A squeeze bottle of polishing slurry has to carry its name, instructions and hazard text on a printed area of at least 160 × 65 mm. The surface is a smooth HDPE cylinder 62 mm in diameter, straight from 7 to 172 mm above the bench; users dent it by 1 to 2 mm a side at each squeeze, often with wet hands, at 5 to 35 °C. They also read the slurry's level through the wall, so part of the girth must stay bare down the printed height. 200,000 bottles a year are labelled after filling.

The print has to flex with the wall and survive water, which rules out paper. PP film 0.15 mm thick with a pressure-sensitive acrylic adhesive bends with the bottle. It is die-cut flat and rolled on after filling.

The label is 178 mm long and 76 mm high, which covers the printed area with a margin for the edges. The cylinder is π × 62 ≈ 195 mm round, so about 17 mm stays bare between the ends as a level window. A full wrap would hide it, and an overlap would add a stiff double layer. The height fits well within the straight wall, so the film never has to follow a double curve and wrinkle. The corners have a 3 mm radius, because square ones lift first under wet fingers.

CAD program (CadQuery, mm):

```python
"""Label, as wound on the bottle: z = 0 is its lower edge, 62 mm above the bench."""

import math
import cadquery as cq

BODY_D = 62
LABEL_H = 76
LABEL_L, LABEL_T, LABEL_R = 178, 0.15, 3
LABEL_WRAP = math.degrees(LABEL_L / ((BODY_D + LABEL_T) / 2))

label = (
    cq.Workplane("XZ")
    .moveTo(BODY_D / 2, 0)
    .rect(LABEL_T, LABEL_H, centered=False)
    .revolve(LABEL_WRAP, (0, 0, 0), (0, 1, 0))
)

# round corners at both ends
rounded = (
    cq.Workplane("YZ")
    .rect(LABEL_L, LABEL_H, centered=False)
    .extrude(BODY_D)
    .edges("|X")
    .fillet(LABEL_R)
)
corners = cq.Workplane("YZ").rect(2 * LABEL_R, 3 * LABEL_H).extrude(BODY_D).cut(rounded)
label = label.cut(corners).cut(
    corners.mirror("XZ").rotate((0, 0, 0), (0, 0, 1), LABEL_WRAP)
)

result = label
```
